Each corner of an outdoor high-voltage breaker stands on one of these, which joins a foot plate, its top 20 mm above ground, to an upright steel post 100 mm square that begins at 1,220 mm. Measured from the ground, M16 bolts cross the post on its centrelines, at 1,360 and 1,500 mm through one outer face and at 1,400 and 1,540 mm through the adjacent one, and diagonal braces end on the same two centrelines with M16 bolts at 115 and 1,075 mm. It carries up to 15 kN downward with the lines pulling, stands in the rain for decades, and is needed 1,200 times a year.

The post must be held on two adjacent faces, and braces arrive on the same two, so an angle does both jobs with no welded brackets. I take 110 x 110 x 10 mm in S235: the post nests inside it, and each flange covers a full 100 mm face plus the other flange's thickness. A rolled angle's root has a radius of about 12 mm, though, and the post's corner only 8 mm, which would keep the post over 1 mm off both flanges. So the root is ground to a radius of 6 mm at most, from 1,210 mm, just below the post, to the top, and the post lies flat on both.

It runs from 20 to 1,600 mm, which overlaps the post by 380 mm and leaves 60 mm above the highest bolt. All eight holes are 18 mm, 60 mm from the heel, on the post's centrelines. The brace holes lie level in both flanges, so 1,770 mm² remain there: 15,000 / 1,770 = 8.5 MPa. The post's centreline also stands 41 mm from the angle's centroid, toward the flanges' edges. If the leg alone takes that moment, 15,000 x 41 = 615,000 N mm on a section modulus of 24,500 mm³ adds 25 MPa at those edges. That makes 34 MPa against a yield of 235, so the joints set the size, not the load.

It is sawn to length, drilled in a jig, ground in the root and welded to its foot plate. Two of a breaker's four legs also have a stainless earthing pad welded to the edge of one flange. Only then is the whole hot-dip galvanised as one, with the pad's contact faces masked, so that no weld burns through zinc. The open section lets the zinc reach every face and drain.

CAD program (CadQuery, mm):

```python
"""Leg."""

import cadquery as cq

CLEARANCE = {4: 4.5, 5: 5.5, 6: 6.6, 8: 9, 10: 11, 12: 13.5, 16: 18, 20: 22}
LEG, LEG_T, LEG_TOP, LEG_GAUGE = 110, 10, 1600, 60
FOOT_T = 20
SPLICE_Z = ((1360, 1500), (1400, 1540))  # bolts through either flange of a leg
BRACE_LOW = 115
BRACE_HIGH = 1075
ROOT_R = 12  # as rolled
GROUND_R, GROUND_FROM = 6, 1210  # at most, to clear the post's corner of 8; from just below the post to the top


def angle_section(size, wall):
    return [(0, 0), (size, 0), (size, wall), (wall, wall), (wall, size), (0, size)]


def leg_length(root_r, start, end):
    """A length of the angle, with that radius in its root."""
    return (
        cq.Workplane("XY", origin=(0, 0, start))
        .polyline(angle_section(LEG, LEG_T))
        .close()
        .extrude(end - start)
        .edges(cq.selectors.NearestToPointSelector((LEG_T, LEG_T, (start + end) / 2)))
        .fillet(root_r)
    )


leg = leg_length(ROOT_R, FOOT_T, GROUND_FROM).union(leg_length(GROUND_R, GROUND_FROM, LEG_TOP))
holes_y = (
    cq.Workplane("XZ")
    .pushPoints([(LEG_GAUGE, z) for z in (BRACE_LOW, BRACE_HIGH, *SPLICE_Z[0])])
    .circle(CLEARANCE[16] / 2)
    .extrude(-LEG_T)
)
holes_x = (
    cq.Workplane("YZ")
    .pushPoints([(LEG_GAUGE, z) for z in (BRACE_LOW, BRACE_HIGH, *SPLICE_Z[1])])
    .circle(CLEARANCE[16] / 2)
    .extrude(LEG_T)
)

result = leg.cut(holes_y).cut(holes_x)
```
